We need a spring frame that pulls a platform down on a piezo column, lets it move along z and holds it sideways. Datum: the middle of the frame's seat, x along the frame, millimetres.

The seat is a slot 10.3 wide in an aluminium floor, in a bay 90 long. Two M4 screws come 6 up into the frame at x ±12. The platform's underside is at z 40.5, and two M2.5 screws reach 4 down from it at x ±10. The column stands on the axis: 7 square, 37 long overall, with a 6 mm half ball below and soft collars that need a 9.6 wide well. A set screw in the platform bears on its top.

Lifting the platform 0.14 must give at least 200 N. A stroke of 0.032 follows, of which the frame may cost 5%; the column has 55 N/µm. Sideways load is 30 N. The fitter may overdrive the screw. Range −20 to 80 °C; 400 a year.

Two mirrored pairs of leaves flank the column, so the pull stays in line with it. Each leaf is 1.05 mm thick, 10 mm wide and 19 mm long, 17 mm of it straight between the root radii; it bends like a plain leaf about 18.3 mm long. Together they give 4Ebt³/L³ = 1.6 N/µm: 220 N at 0.14 mm, and 3% of the stroke.

Stress at full stroke is about 340 MPa. C45, hardened and tempered to yield near 650 MPa, is enough and cheap. It is nickel plated against rust.

The profile is wire-cut after hardening. The well is open at the top, so the wire enters there, and only the two windows between the leaves need start holes. The blocks are 8.7 mm wide to take the M2.5 threads. A toe on each stops it after 0.32 mm, before the leaves yield. Slits beside the well let the feet follow the aluminium floor. The half ball sits in a drill-point cone, 4.5 mm across.

The model, in build123d:

```python
"""Drive frame. Open at the top: its blocks pull the platform's set screw down on the column, in line with it."""

from math import radians, tan
from build123d import *

PITCH = {2.5: 0.45, 3: 0.5, 4: 0.7}  # ISO coarse threads
RUN_OUT = 3  # pitches of drilled hole under a blind thread
HEIGHT = 56
PLATFORM_T = 11
PLATFORM_Z = HEIGHT - PLATFORM_T
RECESS_DEPTH = 5
SEAT_Z = 4.5
FRAME_T, FRAME_H, POST_W = 10, PLATFORM_Z - SEAT_Z, 4
FEET = (-12, 12)
FOOT_M = 4
FOOT_DEPTH = 8.5
TOP_M = 2.5
TOP_DEPTH = 6
DRIVE_TOPS = (-10, 10)
DRIVE_BLOCK, GUIDE_BLOCK = 13.5, 7  # half widths over the moving blocks
LEAF_T, LEAF_L, LEAF_R, LEAF_ZS = 1.05, 19, 1, (26, 38)  # four leaves, 1.6 N/um a frame
DRIVE_L, GUIDE_L = (2 * (block + LEAF_L + POST_W) for block in (DRIVE_BLOCK, GUIDE_BLOCK))
GUIDE_H = FRAME_H + RECESS_DEPTH
BASE_T, WELL_W, ROOT_R = 4, 9.6, 0.4  # the column stands in a well between the two moving blocks
SLIT, TOE, TOE_Z = 0.32, 2.5, 17  # a toe on each block stops it after SLIT either way, before the leaves yield
STIRRUP_XS, STIRRUP_H = (7, 8), 13  # slits beside the well let the feet part as the aluminium floor grows
CONE_D = 4.5
CONE_ANGLE = 118
CONE_DEPTH = CONE_D / 2 / tan(radians(CONE_ANGLE / 2))


def tapped_hole(size, depth):
    Hole(size / 2, depth)
    Hole((size - PITCH[size]) / 2, depth + RUN_OUT * PITCH[size])


def frame_windows(block, well_top):
    """The wire-cut openings of a frame: (left, right, bottom, top, corner radius)."""
    post, (low, high), half = block + LEAF_L, LEAF_ZS, LEAF_T / 2
    toe, toe_top = block + TOE, TOE_Z + TOE
    right = [(block, post + POST_W + 1, FRAME_H - 1, GUIDE_H + 1, 0),  # the post stays clear of the platform
             (block, post, high + half, GUIDE_H + 1, LEAF_R),  # over, between and under the leaves
             (block, post, low + half, high - half, LEAF_R),
             (block, post, toe_top + TOE + SLIT, low - half, LEAF_R),
             (block, block + SLIT, toe_top, low - half - LEAF_R, 0),  # round the toe
             (block, toe + SLIT, toe_top, toe_top + SLIT, 0),
             (toe, toe + SLIT, TOE_Z - SLIT, toe_top + SLIT, 0),
             (0, toe + SLIT, TOE_Z - SLIT, TOE_Z, 0),
             (*STIRRUP_XS, -1, STIRRUP_H, ROOT_R)]
    return [(-WELL_W / 2, WELL_W / 2, BASE_T, well_top, ROOT_R), *right, *[(-x1, -x0, *rest) for x0, x1, *rest in right]]


def flexure(length, height, windows):
    """Two mirrored leaf parallelograms that flank a piezo column: soft along z, stiff across it."""
    with BuildPart() as frame:
        with BuildSketch(Plane.XZ):
            Rectangle(length, height, align=(Align.CENTER, Align.MIN))
            for x0, x1, z0, z1, radius in windows:
                with Locations(((x0 + x1) / 2, (z0 + z1) / 2)):
                    if radius:
                        RectangleRounded(x1 - x0, z1 - z0, radius, mode=Mode.SUBTRACT)
                    else:
                        Rectangle(x1 - x0, z1 - z0, mode=Mode.SUBTRACT)
        extrude(amount=FRAME_T / 2, both=True)
        with Locations([Pos(x, 0, 0) * Rot(180, 0, 0) for x in FEET]):
            tapped_hole(FOOT_M, FOOT_DEPTH)
    return frame.part


DRIVE_WINDOWS = frame_windows(DRIVE_BLOCK, FRAME_H + 1)

with BuildPart() as frame:
    add(flexure(DRIVE_L, FRAME_H, DRIVE_WINDOWS))
    with Locations([(x, 0, FRAME_H) for x in DRIVE_TOPS]):
        tapped_hole(TOP_M, TOP_DEPTH)
    with Locations((0, 0, BASE_T - CONE_DEPTH / 2)):
        Cone(0, CONE_D / 2, CONE_DEPTH, mode=Mode.SUBTRACT)

result = frame.part
```
